In a 100 kg drone, the port front wing and the port landing leg both load the hull at x 72, and this part passes their forces to two frames. Here x runs to port from the aircraft's middle, y aft from its nose and z up from the floor. The frames' facing sides are at y 386 and 600; both are 6 mm thick and have slots at z 413 to 443. The wing's 42 mm carry-through tube crosses x 72 at y 496, z 491, swept 14° forward and drooping 2° outboard, and a level 6 mm pin, 60 mm long, locks it from front to rear. The leg's M8 bolts come up from below at y 413 and 467, against a seat at z 384. The wing lifts with about 600 N at 3 g. On touchdown the leg pushes up with about 660 N and passes some of its bending on through its bolts. Yearly need: 50.

Threads for the leg and a cross-pinned bore for the tube call for metal, so this is 6061-T6 plate, laser-cut, then drilled, tapped and bored.

The thickness is 16 mm because the M8 threads enter its edge: that leaves 4 mm of metal on each side of them. The threads are 21 mm deep.

The tube passes through a 60 × 60 mm hub with 22 mm corners. Its 42.2 mm bore is machined at the tube's own slant, so the tube bears over the full thickness. The pin's hole runs level through the hub at mid-height of the tube, where bending leaves least stress.

Between hub, leg seat and frames the plate would be idle weight, so it becomes a lattice of bars, 9 to 15 mm wide, that lead from the bolts and the hub to the ends. Tongues 30 mm high enter both frames and are bonded.

CAD program (build123d, mm):

```python
"""Front port spar web."""

import math
from bisect import bisect
from functools import cache
from build123d import *

PORT, STARBOARD = 1, -1
BOND = 0.1
PITCH = {3: 0.5, 4: 0.7, 5: 0.8, 6: 1, 8: 1.25, 12: 1.75}
BASE = (Align.CENTER, Align.CENTER, Align.MIN)
TRAILING_EDGE = 4  # two skins and their bond
CAMBER, CAMBER_AT = 0.03, 0.4  # the aerofoil's mean line
FRONT = dict(rows=[(520, 298, 255, 42), (1600, 48, 166, 26)], point=(520, 298, 473), incidence=5, slope=-3.4)
FRONT["tip"] = [(*FRONT["rows"][-1], 0), (1640, 42, 158, 25, 0), (1680, 56, 133, 21, 2), (1715, 88, 94, 15, 4), (1745, 130, 48, 9, 7), (1761.5, 160, 16, 5, 9)]
FRONT.update(corner=(402, 600, 46, 8), stand_off=(10, 2, 205), foot=(130, 990, 92, 52))
FRONT.update(spar=((520, 382), (1600, 108)), joint=565, sleeve=(42, 35), lock=430, ribs=(745, 925, 1250, 1400, 1545), rib_sheets=(3, 6, 3, 3, 6),
             tubes=[(27.8, 22.1, 290, 1000), (22, 18.1, 450, 1230), (18, 14, 1110, 1570)])
SLEEVE_PIN = (6, 60)
FRONT.update(webs=[(580, -20, 1085, -20), (650, 41, 1065, 41), (650, 73, 1010, 65), (1125, -17, 1578, -15), (1115, 22, 1570, 15), (1105, 58, 1562, 48)])
FRONT.update(pin=100, socket=36, lane=26, lead=None, lock_from=-1, lock_hole=(16, 16))
FRONT.update(surface="Elevator", hinge=(668, 390), end_play=1)
SURFACE_CHORD = 44
SURFACE_DROOP = 4.5
SERVO_AT = (-56, 2.1)
WING_SURFACE = dict(chord=SURFACE_CHORD, droop=SURFACE_DROOP, servo=SERVO_AT)
FRONT.update(WING_SURFACE)
LEG_BOLT_X = 72
LEG_BOLT_YS = (413, 467)
LEG_SEAT = 384
LEG_THREAD = 21
FRAMES = [(150, 6, 445), (380, 6, 540), (600, 6, 540), (1146, 12, 412), (1562, 6, 452), (1844, 6, 452), (2040, 6, 440), (2300, 6, 490), (2520, 12, 545)]
PLY = 6
TENON = 30
WEB_TENONS = {"Front": 428, "Rear": 527}
SPAR_WEBS = {"Front": (1, LEG_BOLT_X, 16), "Rear": (6, 71, PLY)}  # frame ahead of it, x of its middle, thickness
WEB_HUB = 60
WEB_BAR = 9
WEB_POST = 460


def blend(rows, at):
    """The row at a value of the first column, on smooth curves that never overshoot the rows."""
    k = min(max(bisect([r[0] for r in rows], at) - 1, 0), len(rows) - 2)
    rate = lambda i, c: (rows[i + 1][c] - rows[i][c]) / (rows[i + 1][0] - rows[i][0])

    def slope(i, c):
        p, q = rate(max(i - 1, 0), c), rate(min(i, len(rows) - 2), c)
        return 2 * p * q / (p + q) if p * q > 0 else 0

    a, b = rows[k], rows[k + 1]
    h = b[0] - a[0]
    t = (at - a[0]) / h
    return [(1 + 2 * t) * (1 - t) ** 2 * a[c] + t * (1 - t) ** 2 * h * slope(k, c) + t * t * (3 - 2 * t) * b[c] + t * t * (t - 1) * h * slope(k + 1, c) for c in range(1, len(a))]


def tan(degrees):
    return math.tan(math.radians(degrees))


def chord_z(wing, x, y):
    x0, y0, z0 = wing["point"]
    return z0 + (x - x0) * tan(wing["slope"]) - (y - y0) * tan(wing["incidence"])


def foil(u, chord, thickness, camber=CAMBER, edge=TRAILING_EDGE):
    """Height over the chord line at u of the chord: (underside, top)."""
    half = 5 * (thickness - 0.3 * edge) * (0.2969 * math.sqrt(u) - 0.126 * u - 0.3516 * u**2 + 0.2843 * u**3 - 0.1036 * u**4) + u * edge / 2
    line = camber * chord * (1 - ((u - CAMBER_AT) / (CAMBER_AT if u < CAMBER_AT else 1 - CAMBER_AT)) ** 2)
    return line - half, line + half


def flip(v):
    v = Vector(v)
    return Vector(-v.X, v.Y, v.Z)


def sided(v, side):
    return Vector(v) if side == PORT else flip(v)


def aimed(at, way):
    """The place of a round piece whose z axis points that way."""
    return Plane(Vector(at), z_dir=Vector(way)).location


def slab(x0, x1, y0, y1, radius=0, z=0):
    """A rectangle in plan, with round corners."""
    return rounded([(x0, y0, z), (x1, y0, z), (x1, y1, z), (x0, y1, z)], radius)


def rounded(corners, radius):
    face = Face(Wire.make_polygon([Vector(p) for p in corners]))
    return face.fillet_2d(radius, face.vertices()) if radius else face


def turned(*profile):
    """A solid of revolution about z from points (radius, z)."""
    return Solid.revolve(Face(Wire.make_polygon([(r, 0, z) for r, z in profile])), 360, Axis.Z)


def blind_thread(d, length):
    """A tapped hole down from z = 0, with the drill's run-out under it."""
    core, drilled = (d - PITCH[d]) / 2, length + 3 * PITCH[d]
    return turned((0, 0), (d / 2, 0), (d / 2, -length), (core, -length), (core, -drilled), (0, -drilled - 0.6 * core))


def lengthwise(x):
    """A plane in side view: its x aft, its y up, its z to port."""
    return Plane((x, 0, 0), x_dir=(0, 1, 0), z_dir=(1, 0, 0))


def bays(knots, bar, radius=3):
    """The windows of a lattice whose bars zigzag from knot to knot."""
    faces = [Face(Wire.make_polygon([Vector(p) for p in knots[k:k + 3]]).offset_2d(-bar / 2)) for k in range(len(knots) - 2)]
    return [face.fillet_2d(radius, face.vertices()) for face in faces]


def frame_back(k):
    return FRAMES[k][0] + FRAMES[k][1]


def bay(k):
    """From the back of a frame to the front of the next."""
    return frame_back(k), FRAMES[k + 1][0]


def through_frames_of(k):
    """A tenon's reach in y: through the frames at both ends of a bay."""
    return FRAMES[k][0], frame_back(k + 1)


def skin_z(wing, x, y):
    """Heights of a panel's underside and top."""
    nose, chord, thickness = blend(wing["rows"], x)
    return [chord_z(wing, x, y) + h for h in foil(min(max((y - nose) / chord, 0), 1), chord, thickness)]


def midway(wing, x, y):
    return Vector(x, y, sum(skin_z(wing, x, y)) / 2)


def spar_frame(wing, x):
    """The plane square to the spar at x: its x aft, its y up, its z outboard."""
    a, b = (midway(wing, *p) for p in wing["spar"])
    way = (b - a).normalized()
    return Plane(a + way * ((x - a.X) / way.X), x_dir=Vector(0, 0, 1).cross(way), z_dir=way)


def sleeve_pin_place(side=PORT):
    """Level through the middle of the front sleeve, where bending puts no stress on it; z points aft, from the pin's front end."""
    return aimed(sided(spar_frame(FRONT, SPAR_WEBS["Front"][1]).origin - (0, SLEEVE_PIN[1] / 2, 0), side), (0, 1, 0))


@cache
def port_spar_web():
    """Joins the front sleeve and the legs to two frames."""
    k, x, thickness = SPAR_WEBS["Front"]
    (front, back), spar, tenon = bay(k), spar_frame(FRONT, x), WEB_TENONS["Front"]
    hub, knee = (spar.origin.Y, spar.origin.Z - WEB_HUB / 4), LEG_BOLT_YS[1]
    knots = [(front + WEB_BAR / 2, LEG_SEAT + WEB_BAR), hub, (knee, LEG_SEAT + WEB_BAR), (back - WEB_BAR / 2, tenon - TENON / 2)]
    with BuildPart() as web:
        with BuildSketch(lengthwise(x)):
            add(rounded([(front, LEG_SEAT), (knee + 12, LEG_SEAT), (back, knots[3][1] - WEB_BAR / 2), (back, knots[3][1] + WEB_BAR / 2), (hub[0], hub[1] + WEB_BAR), (front, LEG_SEAT + 1.5 * WEB_BAR)], 0))
            add(bays(knots[:3], WEB_BAR) + bays(knots[1:], WEB_BAR), mode=Mode.SUBTRACT)
            add([slab(y - 11, y + 11, LEG_SEAT, LEG_SEAT + LEG_THREAD + 9, 4 * (y == knee)) for y in LEG_BOLT_YS])
            add([slab(front, front + WEB_BAR, LEG_SEAT, WEB_POST), slab(back - WEB_BAR, back, knots[3][1], WEB_POST), slab(front, LEG_BOLT_YS[0], LEG_SEAT, LEG_SEAT + LEG_THREAD + 9)])
            add([slab(y0, y1, tenon - TENON / 2, tenon + TENON / 2) for y0, y1 in zip(through_frames_of(k), bay(k))])
            with Locations((spar.origin.Y, spar.origin.Z)):
                RectangleRounded(WEB_HUB, WEB_HUB, 22)
        extrude(amount=thickness / 2, both=True)
        with Locations(spar):
            Cylinder(FRONT["sleeve"][0] / 2 + BOND, 60, mode=Mode.SUBTRACT)
        with Locations(sleeve_pin_place()):
            Cylinder((SLEEVE_PIN[0] + BOND) / 2, SLEEVE_PIN[1], align=BASE, mode=Mode.SUBTRACT)
        with Locations(*(aimed((x, y, LEG_SEAT), (0, 0, -1)) for y in LEG_BOLT_YS)):
            add(blind_thread(8, LEG_THREAD), mode=Mode.SUBTRACT)
    return web.part


side = PORT
shape = port_spar_web()
side = side

with BuildPart() as piece:
    add(shape)
    if side == STARBOARD:
        mirror(about=Plane.YZ, mode=Mode.REPLACE)

result = piece.part
```
